Each of 10,000 drums a year carries the maker's badge on its side, at the air vent. It lies on a cylinder of 176.2 mm radius whose axis is upright. An eyelet with an 11.1 mm barrel and a 15.5 mm rim passes through badge and drum wall and is the only thing that holds the badge. Measured from the vent's centre, fittings leave 55 mm free to each side, and the hoops come within 43 mm above and below. Hands and cases rub over it, and it must not buzz when the drum is struck.

A badge held only at its middle has to lie close to the drum all over, or its edges will buzz. I blank it from 0.46 mm C260 brass and roll it tighter than the drum, so that it springs back to a radius of 150 mm. At the drum's own 176.2 mm the side edges would touch the drum but not press on it, and a badge that came out any flatter would stand off there and could buzz. At 150 mm its middle stands 21²/2 × (1/150 − 1/176.2) = 0.2 mm off the drum until the eyelet pulls it down, and that keeps the side edges pressed on. The model shows the badge pulled down, at the drum's radius. The curve also resists turning, since a turned badge no longer fits the cylinder.

It is a tapered plate, 40 mm high, 42 mm wide at the top and 30 mm at the foot, well inside the free space. The corners have a 2 mm radius so that they do not catch hands or cases.

The hole in the centre is 11.5 mm. It passes the barrel with 0.2 mm to spare all round, and the rim covers it by 2 mm. Tumbling takes off the burrs before polishing.

The model, in CadQuery:

```python
"""Badge."""

import cadquery as cq

DRUM_R = 176.2
WALL = 6.5
VENT_HOLE = 11.5
BADGE_T, BADGE_H, BADGE_TOP, BADGE_FOOT = 0.46, 40, 42, 30

BADGE_OUTLINE = [
    (BADGE_FOOT / 2, -BADGE_H / 2),
    (BADGE_TOP / 2, BADGE_H / 2),
    (-BADGE_TOP / 2, BADGE_H / 2),
    (-BADGE_FOOT / 2, -BADGE_H / 2),
]

blank = (
    cq.Workplane("XY")
    .polyline(BADGE_OUTLINE)
    .close()
    .extrude(WALL, both=True)
    .edges("|Z")
    .fillet(2)
    .faces(">Z")
    .workplane(origin=(0, 0, 0))
    .hole(VENT_HOLE)
)

# Drawn as the eyelet holds it on the drum; rolled to spring back to a radius of 150 mm
badge = (
    cq.Workplane("XZ", origin=(0, 0, -DRUM_R))
    .circle(DRUM_R + BADGE_T)
    .circle(DRUM_R)
    .extrude(BADGE_H / 2, both=True)
    .intersect(blank)
)

result = badge
```
